A toy robot's legs are rocked by two of these, one on each end of a crank shaft. Make 200,000 a year, all alike.

Distances run outward along the shaft from its middle, in mm.

- Shaft: Ø3, flat 1.0 from the axis, ends at 12.2. The two pieces must come to stand 180° apart without adjustment.
- Inner end at 7.4: a clutch or a Ø4.4 coil spring bears on it, with up to 9.5 N outward.
- Housing: Ø5.6 bore from 8.3 to 11, in which this piece runs at 74 rpm.
- Leg lever: from 13.5 to 16.3, with a 6.2 wide slot. Its pivot lies 24 from the shaft, and it must swing 6° each way.
- Shell wall at 18.
- Loads: 70 mN m in driving, and 125 N from the lever at dead centre.

A 6° swing at 24 mm asks for a throw of 24 × sin 6° = 2.5 mm. Acetal suits a piece that is journal and crank pin at once, and one moulding gives both.

The Ø5.4 hub runs in the housing. A web of Ø11.4 × 1.9 mm follows, 0.3 mm clear of the housing's face, and then a Ø6 pin that reaches 0.3 mm past the lever. The pin is cored to Ø3 to even out the wall. At 125 N it sees about 125 × 1.5 / 20 mm³ = 9 MPa where the core begins.

The socket is blind and 0.09 mm tight, to hold against the 9.5 N thrust. Its flat faces at right angles to the throw. When a second piece is turned round for the other end, its flat stays on the same side and its pin lands opposite.

The part in CadQuery (millimetres):

```python
"""Eccentric. Pressed home on an end of the crank shaft, with its hub as the journal. The pin lies square to the flat, so that two stand 180 degrees apart."""

import math
import cadquery as cq

CORE = 0.6
THROW = 2.5
CRANK_PIN = 6


def slope(degrees):
    return math.tan(math.radians(degrees))


CASE_HALF, END_PLAY = 11, 0.3
CRANK_D, CRANK_FLAT, CRANK_HALF = 3, 1, 12.2  # a D-shaft, 2.5 over the flat
JOURNAL_D, JOURNAL_END, WEB_D, WEB_IN, WEB_OUT, CRANK_PIN_END = 5.4, 7.4, 11.4, CASE_HALF + END_PLAY, 13.2, 16.6  # the eccentric, from the middle outward
ECCENTRIC_TIGHT = 0.09  # the eccentrics' sockets hold against the thrust of the clutch's spring


def press_bore(z0, z1, d):
    """A bore that grips over its last 3 mm, with a lead-in at z0."""
    seat = z1 - min(2.9, z1 - z0 - 0.5)
    profile = [(0, z0), (d / 2 + 0.3, z0), (d / 2 + 0.001 + (seat - z0) * slope(CORE), z0 + 0.3), (d / 2, seat), (d / 2, z1), (0, z1)]
    return cq.Workplane("XZ").polyline(profile).close().revolve(360, (0, 0, 0), (0, 1, 0))


def keyed_bore(z0, z1, tight):
    """A bore that grips the crank shaft, with its flat toward +y and a lead-in at z0."""
    flat = CRANK_FLAT - tight / 2
    side = [(-3, z0), (flat + 0.3, z0), (flat + 0.02, z0 + 0.3), (flat, z1 - 2.9), (flat, z1), (-3, z1)]
    return press_bore(z0, z1, CRANK_D - tight).intersect(cq.Workplane("YZ").polyline(side).close().extrude(3, both=True))


r, taper = JOURNAL_D / 2, (WEB_IN - JOURNAL_END) * slope(CORE) / 2
eccentric = (
    cq.Workplane("XZ")
    .polyline([(0, JOURNAL_END), (r - 0.3, JOURNAL_END), (r - taper, JOURNAL_END + 0.3), (r + taper, WEB_IN), (WEB_D / 2, WEB_IN), (WEB_D / 2, WEB_OUT), (0, WEB_OUT)])
    .close()
    .revolve(360, (0, 0, 0), (0, 1, 0))
)
crank_pin = (
    cq.Workplane("XY", origin=(THROW, 0, WEB_OUT))
    .circle(CRANK_PIN / 2)
    .extrude(CRANK_PIN_END - WEB_OUT)
    .faces(">Z")
    .edges()
    .chamfer(0.4)
)
pin_hole = (
    cq.Workplane("XY", origin=(THROW, 0, WEB_OUT + 0.2))
    .circle(CRANK_PIN / 4)
    .extrude(CRANK_PIN_END - WEB_OUT - 0.2, taper=-2)
)

result = eccentric.union(crank_pin).cut(keyed_bore(JOURNAL_END, CRANK_HALF, ECCENTRIC_TIGHT)).cut(pin_hole)
```
